- Locks a softly mounted vacuum pump to its tray for transport. Four per pump, 12,000 a year.
- Two run in M8 threads 10.8 mm long from the pump's face (the datum), two in threads 6.8 mm long that start 4 mm behind it. From 10.8 mm inward there is free room 16 mm deep and wide.
- The tray's wall is 3 mm thick, its inner face 8.5 mm out from the datum, with a 12 mm hole in line.
- Unlocked: at least 1.5 mm clear of the wall. Locked: the pump cannot move across the screw's axis, and the screw must not push the wall away.
- Worked from outside with a hex key through a 5.9 mm hole in a cover.
- It cannot be lost or over-travelled either way.
- Load when locked: 1 kN across the axis.

Rather than clamp the wall, the head enters its hole like a door bolt when the screw is backed out, so no thread force reaches the tray.

The head is 11.5 mm across and 6.5 long. Screwed home, it clears the wall by 2 mm. Backed out 7 mm, it fills the hole with 2.5 mm of straight side. A cone narrowing to 8.6 mm finds the hole even if the pump sits 1.7 mm off.

Home, the head stops on the pump. Outward, a spring pin stops it, in a 3 mm cross hole 19.3 mm under the head: 10.8 of thread, 7 of travel and half a pin.

1 kN at up to 13.75 mm from the thread puts 520 MPa on the M8 root, hence the hardening. At 12,000 a year, cold heading with rolled threads suits it. The 4 mm socket is only 3 mm deep, which keeps heading easy.

Rolling cannot bring a full thread right up to the head. Without a neck, the run-out, up to three pitches or 3.75 mm, jams in the two threads that start at the pump's face and can hold the head off it by more than the 0.5 mm to spare at the wall. So the screw has a neck under the head, 6 mm across and 4 mm long, turned before the thread is rolled. Locked, the neck bears 1 kN at 6.75 mm, or 320 MPa, less than the thread's root.

The model, in CadQuery:

```python
"""Lock screw. Backed out, its head enters the tray's wall as a bolt does. Its cross pin stops on the pump, so the thread's push loads neither tray nor isolators. Z runs inward from the head's outer end; with the screw home, the pump's face (the datum) is at Z = 6.5"""

import math
import cadquery as cq

CRADLE_T = 4
LOCK_HEAD = 6.5
LOCK_L = 24
LOCK_NECK_D = 6  # under the head, clear of the pump's thread: the rolled thread ends here
LOCK_NECK_L = 4
LOCK_SEAT = 12
LOCK_TRAVEL = 7
LOCK_NUT = CRADLE_T + 6.8
LOCK_PIN_D = 3
LOCK_PIN_Z = LOCK_HEAD + LOCK_NUT + LOCK_TRAVEL + LOCK_PIN_D / 2


def hexagon(flats):
    return cq.Workplane("XY").polygon(6, flats / math.cos(math.radians(30)))


LOCK_CONE = [(4.3, 0), (LOCK_SEAT / 2 - 0.25, 2.5), (LOCK_SEAT / 2 - 0.25, LOCK_HEAD)]
LOCK_PIN = cq.Workplane("YZ", origin=(0, 0, LOCK_PIN_Z)).circle(LOCK_PIN_D / 2).extrude(5, both=True)

screw = (
    cq.Workplane("XZ")
    .polyline([(0, 0), *LOCK_CONE, (LOCK_NECK_D / 2, LOCK_HEAD), (LOCK_NECK_D / 2, LOCK_HEAD + LOCK_NECK_L),
               (4, LOCK_HEAD + LOCK_NECK_L), (4, LOCK_HEAD + LOCK_L), (0, LOCK_HEAD + LOCK_L)])
    .close()
    .revolve(360, (0, 0, 0), (0, 1, 0))
    .cut(hexagon(4).extrude(3))
    .cut(LOCK_PIN)
)

result = screw
```
